- Job: the load surface of a turning deck on a site carrier. It bears 2,000 kg, spread evenly or on two bearers at its ends.
- Datum: the middle of the load surface; depths run down.
- Size: at least 1,250 x 700 mm, at most 1,550 x 860 mm.
- As the deck turns, its edges sweep over fixed screw heads 76 mm down.
- Ribs welded below: four lengthwise, 15 mm thick, at 72 and 215.5 mm to each side; two across, at 380 mm to front and rear.
- Bars welded inside the long skirts: two to each, 150 mm long, 28 deep and 15 thick, at 245 mm to front and rear, their tops 10 mm down.
- Sockets: 30 mm square tubes that open at both ends of the deck, 238 mm to each side, 37 mm down.
- Lock: a 14 mm rod leaves at the front end, in the middle, 37 mm down.
- Rain, mud, dropped loads.
- 120 a year.

A flat sheet would leave the ribs' ends and the deck's edges open to knocks. I fold a tray instead: 5 mm S355 in a cold-forming grade, laser cut, with four skirts turned down at a 5 mm inner radius. The corners meet with a small gap and are welded shut.

The tray is 1,400 x 780 mm. The sheet spans 129 mm between ribs and 162 mm from the outer ribs to the skirts, so 5 mm is ample for a spread load; the ribs carry bearers.

The skirts are 66 mm deep. That stiffens the edges and leaves 10 mm over the screw heads. Their lower corners are rounded by 6 mm, so that they don't snag hands and straps.

The end skirts have 30.4 mm square openings for the sockets, and the front one a 15 mm hole for the rod. Each long skirt has two notches, 36 wide and 27 high, with rounded corners. They leave 39 mm of depth, so the skirt is weakest there. The bars welded inside bridge them: each adds 15 x 28 = 420 mm² of steel just above a notch that takes 5 x 27 = 135.

The part in FreeCAD (millimetres):

```python
"""Deck skin. The load rests on z = 0; the four skirts are folded down and welded at the corners."""

import math

import FreeCAD as App
import Part
from FreeCAD import Vector

CORNER_GAP = 0.3  # between two folded flanges, welded shut; the weld beads are left out
DECK_W, DECK_L, DECK_Z, SKIRT, SKIRT_ROUND, DECK_T, DECK_BEND = 780, 1400, 495, 66, 6, 5, 5
NOTCH_Y, NOTCH_W, NOTCH_H = 245, 36, 27
SOCKET_X = 238
SOCKET_Z = 458
SOCKET_A = 30
SOCKET_R = 4
LOCK_Z = 458
ROD_HOLE = 15


def skirt(side, depth, thickness, bend):
    """A folded flange along y, about the axis of its bend; it widens through the bend to meet the next flange."""
    sections = []
    for turn in range(-15, 91, 15):
        angle = math.radians(turn)
        outward = Vector(math.sin(angle), 0, math.cos(angle))
        near, far = outward * (bend - 1), outward * (bend + thickness + 1)
        start = Vector(0, side / 2 + bend * turn / 90, 0)
        end = start + Vector(0, 3 * thickness, 0)
        sections.append(Part.makePolygon([near + start, near + end, far + end, far + start, near + start]))
    relief = Part.makeLoft(sections, True)

    half = side / 2 + bend - CORNER_GAP
    outer = bend + thickness
    foot = outer - depth
    c = math.sqrt(0.5)
    profile = Part.Wire([
        Part.Arc(Vector(0, -half, outer), Vector(outer * c, -half, outer * c), Vector(outer, -half, 0)).toShape(),
        Part.LineSegment(Vector(outer, -half, 0), Vector(outer, -half, foot)).toShape(),
        Part.LineSegment(Vector(outer, -half, foot), Vector(bend, -half, foot)).toShape(),
        Part.LineSegment(Vector(bend, -half, foot), Vector(bend, -half, 0)).toShape(),
        Part.Arc(Vector(bend, -half, 0), Vector(bend * c, -half, bend * c), Vector(0, -half, bend)).toShape(),
        Part.LineSegment(Vector(0, -half, bend), Vector(0, -half, outer)).toShape(),
    ])
    flange = Part.Face(profile).extrude(Vector(0, 2 * half, 0))
    return flange.cut(relief).cut(relief.mirror(Vector(0, 0, 0), Vector(0, 1, 0)))


def deck_skirt(side):
    flange = skirt(side, SKIRT, DECK_T, DECK_BEND)
    foot = DECK_T + DECK_BEND - SKIRT
    corners = [e for e in flange.Edges
               if abs(e.CenterOfMass.z - foot) < 0.01 and abs(e.Length - DECK_T) < 0.01]
    return flange.makeFillet(SKIRT_ROUND, corners)


edge = DECK_T + DECK_BEND
width, length = DECK_W - 2 * edge, DECK_L - 2 * edge
skirts = [(deck_skirt(length), width / 2, 0), (deck_skirt(width), length / 2, 90)]

skin = Part.makeBox(width, length, DECK_T, Vector(-width / 2, -length / 2, -DECK_T))
for flange, distance, start in skirts:
    for angle in (start, start + 180):
        placed = flange.translated(Vector(distance, 0, -edge))
        skin = skin.fuse(placed.rotated(Vector(0, 0, 0), Vector(0, 0, 1), angle))
skin = skin.removeSplitter()

for y in (-NOTCH_Y, NOTCH_Y):
    outline = [
        (-NOTCH_W, -SKIRT - 20),
        (NOTCH_W, -SKIRT - 20),
        (NOTCH_W, -SKIRT),
        (NOTCH_W / 2, -SKIRT),
        (NOTCH_W / 2, -SKIRT + NOTCH_H),
        (-NOTCH_W / 2, -SKIRT + NOTCH_H),
        (-NOTCH_W / 2, -SKIRT),
        (-NOTCH_W, -SKIRT),
    ]
    points = [Vector(-DECK_W, y + dy, z) for dy, z in outline]
    notch = Part.Face(Part.makePolygon(points + points[:1])).extrude(Vector(2 * DECK_W, 0, 0))
    notch = notch.makeFillet(6, [e for e in notch.Edges if e.Length > DECK_W])
    skin = skin.cut(notch)

socket = SOCKET_A + 0.4
for x in (-SOCKET_X, SOCKET_X):
    corner = Vector(x - socket / 2, -DECK_L, SOCKET_Z - DECK_Z - socket / 2)
    opening = Part.makeBox(socket, 2 * DECK_L, socket, corner)
    opening = opening.makeFillet(SOCKET_R, [e for e in opening.Edges if e.Length > DECK_L])
    skin = skin.cut(opening)

skin = skin.cut(Part.makeCylinder(ROD_HOLE / 2, DECK_T, Vector(0, -DECK_L / 2, LOCK_Z - DECK_Z), Vector(0, 1, 0)))

result = skin
Part.show(result)
```
